Two blocks hold open the ejector box of an injection mould, between a bottom plate and a core plate that are both 300 mm long, and together they may carry the full 800 kN of clamp force. Measured from the mould's centre plane, the core plate's side lies at 100 mm and the moving ejector plates reach 60 mm; M12 screws pass through at 80 mm, one at mid-length and one 90 mm to each side, and the block must trap guide pillar heads in 26 mm counterbores at 76 mm (one at 74), 127 mm from mid-length. The height must take 5 mm rest buttons, 35 mm of ejector plates, a 55 mm stroke and 25 mm stops; toolmakers prise the box apart by hand and lift each block by an eye at its upper end, and 40 blocks are needed a year.

The height is a sum: 5 + 35 + 55 + 25 = 120 mm. The width is what the ejector plates leave. From 62 to 100 mm is 38 mm, with 2 mm of running room, and it still traps the pillar heads.

If the pair takes all the clamp force, the face under the core plate is the weakest. Screw holes, pry slots and pillar counterbores cut its 22,800 mm² to about 19,000, so 800,000 / 19,000 = 42 MPa. Plain C45 is ample.

The block is milled from stock, and its top and bottom are ground so that both spacers stand equally high. Three 13.5 mm holes clear the M12 screws. Slots 5 mm deep cut the two outer top corners, 20 mm along each edge, and let a bar in under the core plate.

One piece serves both sides when turned half round. That swaps its ends, so each end has an M6 thread for the eye. The block weighs about 10 kg.

The model, in FreeCAD:

```python
"""Spacer. The origin is the middle of its underside, 81 mm from the mould's centre plane; x points outward, z to the core plate."""

import FreeCAD as App
import Part
from FreeCAD import Vector

METRIC = {5: (0.8, 4.2, 5.5, 10), 6: (1, 5, 6.6, 11), 8: (1.25, 6.8, 9, 14), 12: (1.75, 10.2, 13.5, 20), 16: (2, 14, 17.5, 26)}
EYE_THREAD = {6: 14.5, 16: 31}  # for eye bolts with shanks of 13 and 27
WIDTH = 200
LENGTH = 300
SPACER_W, SPACER_H = 38, 120
SPACER_X = (WIDTH - SPACER_W) / 2
PRY, PRY_DEPTH = 20, 5  # straight across the corners, clear of the guides
MAIN_X, MAIN_YS = 80, (-90, 0, 90)
HANDLING_M = 6  # thread for a small eye in each loose plate


def pair(x, y):
    return [(x, -y), (x, y)]


UP = Vector(0, 0, 1)
BACK = Vector(0, 1, 0)
FORE = Vector(0, -1, 0)


def at(z, points):
    return [Vector(x, y, z) for x, y in points]


def holes(mouths, way, *steps):
    """Stepped holes; each step is a diameter and its depth from the mouth."""
    return [Part.makeCylinder(d / 2, depth, mouth, way) for mouth in mouths for d, depth in steps]


def drill_depth(m, depths):
    return depths[m] + 2 * METRIC[m][0]


def tapped(mouths, way, m, depths):
    return holes(mouths, way, (m, depths[m]), (METRIC[m][1], drill_depth(m, depths)))


def pry_slots(points, z):
    slots = []
    for x, y in points:
        corners = at(z, [(x + PRY, y), (x, y + PRY), (x - PRY, y), (x, y - PRY), (x + PRY, y)])
        slots.append(Part.Face(Part.makePolygon(corners)).extrude(Vector(0, 0, -PRY_DEPTH)))
    return slots


SPACER_HOLES = [(MAIN_X - SPACER_X, y) for y in MAIN_YS]

spacer = Part.makeBox(SPACER_W, LENGTH, SPACER_H, Vector(-SPACER_W / 2, -LENGTH / 2, 0))
spacer = spacer.cut(pry_slots(pair(SPACER_W / 2, LENGTH / 2), SPACER_H))
spacer = spacer.cut(holes(at(0, SPACER_HOLES), UP, (METRIC[12][2], SPACER_H)))
spacer = spacer.cut(tapped([Vector(0, -LENGTH / 2, SPACER_H / 2)], BACK, HANDLING_M, EYE_THREAD))
spacer = spacer.cut(tapped([Vector(0, LENGTH / 2, SPACER_H / 2)], FORE, HANDLING_M, EYE_THREAD))

result = spacer.removeSplitter()
Part.show(result)
```
